Background: in a magnetic tachometer, a fixed cup of magnetic metal surrounds the light drag cup and returns the magnet's flux.

Requirements, in mm, with levels from the magnet's rear face toward the dial and Y up:
- Magnet: 23 diameter, level 0 to 4.
- Drag cup: 24.6 outside, front face at 6.3, front corner rounded to a 1.5 outside radius, moving up to 0.2 axially; its 27.4 lip lies between -3.5 and -3.0.
- The drag cup's 5 mm hub passes out through the front.
- Mounting: two 6 mm posts at y ±21, tops at level -1, tapped M3; these alone centre the cup.
- Counter drums sweep radius 8.8 about a cross axis at y 11.5, level 17.5; pinions radius 4 at y 18.1, level 8.4.
- Keep the flux gap small without touching.
- Indoor air behind a panel, some damp; 3,000 a year.

Flux wants soft iron and a short gap. DC01 steel, 0.8 mm thick, draws well and is zinc plated against damp.

The bore is 25.6 mm, which leaves 0.5 mm round the drag cup. That gap has to absorb the centring error, so the screw holes are only 3.2 mm for M3. From magnet to steel the gap is 1.3 mm, including the drag cup's own wall.

The cup is 8.8 mm high, so its inner floor clears the drag cup by 0.5 mm at its foremost, and its front stays 0.9 mm below the drums. The front corner has a 2.8 mm radius outside, which suits the draw and leaves the pinions more than 1 mm. A 7 mm hole passes the hub.

The flange is trimmed to 31 mm, with two ears 9 mm wide that reach the posts.

The model, in FreeCAD:

```python
"""Field cup. It stands still round the drag cup and returns the magnet's flux.

Z = 0 is the flange's rear face, on the posts: level -1 in the brief.
"""

import FreeCAD as App
import Part
from FreeCAD import Vector

clear_m3 = 3.2
field_h = 8.8
field_t = 0.8
field_bore = 25.6
field_flange, field_hole, ear_w = 31, 7, 9
post_y = 21
field_r = field_bore / 2 + field_t
top_bend, foot_bend = 2.8, 1.6  # radii on the upper, outer side of the sheet
post_holes = [(clear_m3, 0, post_y), (clear_m3, 0, -post_y)]


def line(start, end):
    return Part.LineSegment(start, end).toShape()


def bend(start, end, centre):
    """Quarter arc from start to end."""
    middle = (start - centre) + (end - centre)
    middle.normalize()
    middle = centre + middle * (start - centre).Length
    return Part.Arc(start, middle, end).toShape()


# The section of the sheet: along its outer side, then back along its inner side
top_inner = top_bend - field_t
foot_outer = foot_bend + field_t
top_centre = Vector(field_r - top_bend, 0, field_h - top_bend)
foot_centre = Vector(field_r + foot_bend, 0, field_t + foot_bend)

p1 = Vector(field_hole / 2, 0, field_h)
p2 = top_centre + Vector(0, 0, top_bend)
p3 = top_centre + Vector(top_bend, 0, 0)
p4 = foot_centre - Vector(foot_bend, 0, 0)
p5 = foot_centre - Vector(0, 0, foot_bend)
p6 = Vector(post_y + ear_w, 0, field_t)
p7 = Vector(post_y + ear_w, 0, 0)
p8 = foot_centre - Vector(0, 0, foot_outer)
p9 = foot_centre - Vector(foot_outer, 0, 0)
p10 = top_centre + Vector(top_inner, 0, 0)
p11 = top_centre + Vector(0, 0, top_inner)
p12 = Vector(field_hole / 2, 0, field_h - field_t)

section = Part.Wire([
    line(p1, p2),
    bend(p2, p3, top_centre),
    line(p3, p4),
    bend(p4, p5, foot_centre),
    line(p5, p6),
    line(p6, p7),
    line(p7, p8),
    bend(p8, p9, foot_centre),
    line(p9, p10),
    bend(p10, p11, top_centre),
    line(p11, p12),
    line(p12, p1),
])
drawn = Part.Face(section).revolve(Vector(0, 0, 0), Vector(0, 0, 1), 360)

# Round flange with two ears, filleted where they meet
ear_r = ear_w / 2
slot = Part.Wire([
    line(Vector(ear_r, -post_y, 0), Vector(ear_r, post_y, 0)),
    Part.Arc(
        Vector(ear_r, post_y, 0), Vector(0, post_y + ear_r, 0), Vector(-ear_r, post_y, 0)
    ).toShape(),
    line(Vector(-ear_r, post_y, 0), Vector(-ear_r, -post_y, 0)),
    Part.Arc(
        Vector(-ear_r, -post_y, 0), Vector(0, -post_y - ear_r, 0), Vector(ear_r, -post_y, 0)
    ).toShape(),
])
ears = Part.Face(slot).extrude(Vector(0, 0, field_h))
outline = Part.makeCylinder(field_flange / 2, field_h).fuse(ears).removeSplitter()
corners = [
    e for e in outline.Edges
    if e.BoundBox.ZLength > field_h / 2
    and ear_w < abs(e.CenterOfMass.y) < field_flange / 2
]
outline = outline.makeFillet(3, corners)

cup = drawn.common(outline)
for d, x, y in post_holes:
    cup = cup.cut(Part.makeCylinder(d / 2, field_h, Vector(x, y, 0)))

result = cup.removeSplitter()
Part.show(result)
```
